This is the lower deck of a small filming quadcopter; we need 1,500 a year. Datum: aircraft centre, nose toward −Y, sizes in mm.

- Eight arm tenons, 5 x 3 and 2.9 long, enter from above at (±4.3, ±40.9), running outward 25.5° off X, and at (±40.9, ±4.3), 25.5° off Y. Each pushes or pulls 30 N along its arm.
- M3 countersunk screws into posts at (0, ±46.3), (±46.3, 0) and (±20, ±20).
- Video unit on top, 30.5 wide and 32.5 long: M1.6 pan heads, 25.5 square.
- Battery plug through the deck at (0, 57.3): body 15.7 x 8.1, two 2.2 screws 21 apart.
- The same two screws hold the tail cover, which stands on the deck round the plug: 31.4 wide from y = 50.3 to 64, with a narrow tower that runs back to 69.5.
- Small board: M2 at (−26.3, 21.1) and (−38.3, 10.7).
- The battery hangs underneath on a 2 mm pad, held by two 14 mm straps ahead of and behind the video unit.

Every gram counts. Our shop can't cut fibre laminates.

The plate ties eight arms together, so it needs stiffness in its own plane at little mass. I take 3 mm 7075-T6, routed, tumbled and anodised; the tenons then end just inside the underside.

- Mortises have 0.1 mm play. Corner reliefs of 0.8 mm radius let square tenons seat, and a 0.3 mm chamfer on top leads them in.
- Post screws are countersunk from below, so the battery meets no heads. The video screws sit in 1 mm counterbores, and what still stands out stays within the pad's 2 mm.
- Four slots of 15 x 2.6 mm take the straps.
- The outline follows the fixings: wings to the side posts, a rounded nose, and a 31.4 mm wide tab round the plug, with a nub behind it under the cover's tower.
- Four windows near the centre save mass. So do four pockets in the top face, 2.2 mm deep, which take out 3.2 cm³, or 9 g. They leave 0.8 mm floors and stay clear of posts and tenons.

The part in CadQuery (millimetres):

```python
"""Bottom plate."""

import math
import cadquery as cq

PLATE_T = 3
M3_CLEAR = 3.2
M3_SINK = 6.72
M2_CLEAR, M2_SINK = 2.2, 4.48
ROUTED_R = 0.8  # corner reliefs of the mortises, and corners of the plug's opening
TENON = 5
TENON_PLAY = 0.1
LEAD_IN, MOUTH_R = 0.3, 1  # chamfer of the mortises, and the corner that it follows
NODE_R, INNER_XY = 46.3, 20
ARM_ROOT = (4.3, -40.9)
ARM_ANGLE = 25.5
WING_TIP, WING_CORNER, WING_ROOT = (51.4, 8.4), (35.3, 22.4), (26.8, 22.4)
NOSE_Y = -51.5
NOSE_R = 13
BOTTOM_NOSE = 7.5
TAB_W, TAB_Y, TAB_R, NUB_W, NUB_Y, NUB_R = 31.4, 64, 3, 10, 69.5, 3.8
BOTTOM_HIP = (25, 24.4)
TAB_ROOT_Y = 40
AIR_WINDOW = [(2.5, 2.5), (16.5, 2.5), (8.5, 8.5), (2.5, 17)]
AIR_WINDOW_R = 1.1
STRAP_SLOT, STRAP_AT = (15, 2.6), (14.6, 24.8)
POCKET_DEPTH, POCKET_R = 2.2, 3.2  # lightening pockets in the top face
BOTTOM_POCKETS = [((0, 27), (22, 18)), ((27, 0), (18, 19))]  # middle and size; each has its twin opposite
XT60_Y = 57.3
XT60_BODY = (15.7, 8.1)
XT60_SCREWS = 21
PLUG_SCREW_CLEAR = 2.4
PLUG_SINK = 4
VIDEO_PITCH = 25.5
VIDEO_CLEAR, VIDEO_SPOT = 1.8, (3.8, 1)  # the heads are let in, away from the pack
FILTER_AT = (-32.3, 15.9)
FILTER_SCREW = (7.7, 2.1)
SIDES = (1, -1)
ROTORS = {"front left": (1, -1), "front right": (-1, -1), "rear right": (-1, 1), "rear left": (1, 1)}
NODES = [(0, -NODE_R), (0, NODE_R)]
SIDE_NODES = [(NODE_R, 0), (-NODE_R, 0)]
FILTER_PLACE = cq.Location((*FILTER_AT, 0), (0, 0, 1), ARM_ANGLE)
FILTER_SCREWS = [(side * FILTER_SCREW[0], side * FILTER_SCREW[1]) for side in SIDES]
FILTER_HOLES = [(FILTER_PLACE * cq.Location((x, y, 0))).toTuple()[0][:2] for x, y in FILTER_SCREWS]
XT60_HOLES = [(side * XT60_SCREWS / 2, XT60_Y) for side in SIDES]
UNDERSIDE = cq.Plane(origin=(0, 0, 0), xDir=(1, 0, 0), normal=(0, 0, -1))  # its y runs forward


def square(pitch):
    return [(x * pitch / 2, y * pitch / 2) for x, y in ROTORS.values()]


def both_sides(half):
    """A whole outline from its +X half, which is listed from front to rear."""
    return [*half, *[(-x, y) for x, y in reversed(half)]]


def rounded(points, radius):
    """A cutter through the plate, with all its corners rounded."""
    return cq.Workplane("XY").polyline(points).close().extrude(PLATE_T).edges("|Z").fillet(radius)


def round_corners(body, points, radius):
    """Rounds the upright edges that stand at the points."""
    return (
        body.edges("|Z")
        .filter(lambda e: any(math.dist((e.Center().x, e.Center().y), p) < 0.01 for p in points))
        .fillet(radius)
    )


def arm_root(node, side):
    """An arm in plan: the origin at its inner tenon, +X along it. node: degrees round from the nose."""
    angle = -ARM_ANGLE if side > 0 else 180 + ARM_ANGLE
    return cq.Location((0, 0, 0), (0, 0, 1), node) * cq.Location(
        (side * ARM_ROOT[0], ARM_ROOT[1], 0), (0, 0, 1), angle
    )


ARMS = [arm_root(node, side) for node in (0, 90, 180, 270) for side in SIDES]


def mortise(length=TENON, width=PLATE_T):
    """A slot for a tenon of plate, with its corners relieved."""
    l, w = length + TENON_PLAY, width + TENON_PLAY
    reach = (ROUTED_R - 0.05) / math.sqrt(2)
    slot = (
        cq.Sketch()
        .rect(l, w)
        .rarray(l - 2 * reach, w - 2 * reach, 2, 2)
        .circle(ROUTED_R)
        .reset()
        .clean()
    )
    return cq.Workplane("XY").placeSketch(slot).extrude(PLATE_T)


def mortise_mouth():
    """The chamfer of a mortise, on the top face, where the tenons enter."""
    mouth = (
        cq.Sketch()
        .rect(TENON + TENON_PLAY + 2 * LEAD_IN, PLATE_T + TENON_PLAY + 2 * LEAD_IN)
        .vertices()
        .fillet(MOUTH_R + LEAD_IN)
        .reset()
    )
    return (
        cq.Workplane("XY")
        .placeSketch(mouth)
        .extrude(2 * LEAD_IN, taper=45)
        .rotate((0, 0, 0), (1, 0, 0), 180)
        .translate((0, 0, PLATE_T))
    )


def from_below(body, points):
    """The points on the underside of the body, ready for holes."""
    return body.copyWorkplane(cq.Workplane(UNDERSIDE)).pushPoints([(x, -y) for x, y in points])


def sunk_holes(body, points, d=M3_CLEAR, sink=M3_SINK):
    return from_below(body, points).cskHole(d, sink, 90)


def air_windows():
    return [rounded([(x * a, y * b) for a, b in AIR_WINDOW], AIR_WINDOW_R) for x in SIDES for y in SIDES]


def deck_waist():
    """The side wing, from front to rear."""
    return [(x, -y) for x, y in (WING_ROOT, WING_CORNER, WING_TIP)] + [WING_TIP, WING_CORNER]


def twin_pockets(size, x, y):
    """A pocket and its twin across the middle."""
    return (
        cq.Workplane("XY", origin=(0, 0, PLATE_T - POCKET_DEPTH))
        .pushPoints([(x, y), (-x, -y)])
        .rect(*size)
        .extrude(POCKET_DEPTH)
        .edges("|Z")
        .fillet(POCKET_R)
    )


def xt60_section(play=0.0):
    """XT60: the square end, at +X, is plus, and the bevelled end is minus."""
    w, h = XT60_BODY[0] / 2 + play, XT60_BODY[1] / 2 + play
    return [(w, -h), (w, h), (2.5 - w, h), (-w, h - 2.5), (-w, 2.5 - h), (2.5 - w, -h)]


tab_root, tab_corner = (TAB_W / 2, TAB_ROOT_Y), (TAB_W / 2, TAB_Y)
nub = [(NUB_W / 2, TAB_Y), (NUB_W / 2, NUB_Y)]
plate = (
    cq.Workplane("XY")
    .polyline(both_sides([(BOTTOM_NOSE, NOSE_Y), *deck_waist(), BOTTOM_HIP, tab_root, tab_corner, *nub]))
    .close()
    .extrude(PLATE_T)
)
plate = round_corners(plate, both_sides([(BOTTOM_NOSE, NOSE_Y)]), NOSE_R)
plate = round_corners(plate, both_sides([tab_corner]), TAB_R)
plate = round_corners(plate, both_sides([nub[1]]), NUB_R)
plate = round_corners(plate, both_sides([tab_root, nub[0], BOTTOM_HIP, (WING_ROOT[0], -WING_ROOT[1])]), 1.6)

for window in air_windows():
    plate = plate.cut(window)
slot = mortise().val()
for arm in ARMS:
    plate = plate.cut(cq.Workplane(obj=slot.moved(arm)))
straps = (
    cq.Workplane("XY")
    .rarray(2 * STRAP_AT[0], 2 * STRAP_AT[1], 2, 2)
    .slot2D(*STRAP_SLOT, 90)
    .extrude(PLATE_T)
)
plate = plate.cut(straps)
plate = plate.cut(rounded(xt60_section(0.35), ROUTED_R).translate((0, XT60_Y, 0)))

for (x, y), size in BOTTOM_POCKETS:
    plate = plate.cut(twin_pockets(size, x, y))
mouth = mortise_mouth().val()
for arm in ARMS:
    plate = plate.cut(cq.Workplane(obj=mouth.moved(arm)))

plate = from_below(plate, square(VIDEO_PITCH)).cboreHole(VIDEO_CLEAR, *VIDEO_SPOT)
plate = sunk_holes(plate, XT60_HOLES, d=PLUG_SCREW_CLEAR, sink=PLUG_SINK)
plate = sunk_holes(plate, NODES + SIDE_NODES + square(2 * INNER_XY))
plate = sunk_holes(plate, FILTER_HOLES, d=M2_CLEAR, sink=M2_SINK)

result = plate
```
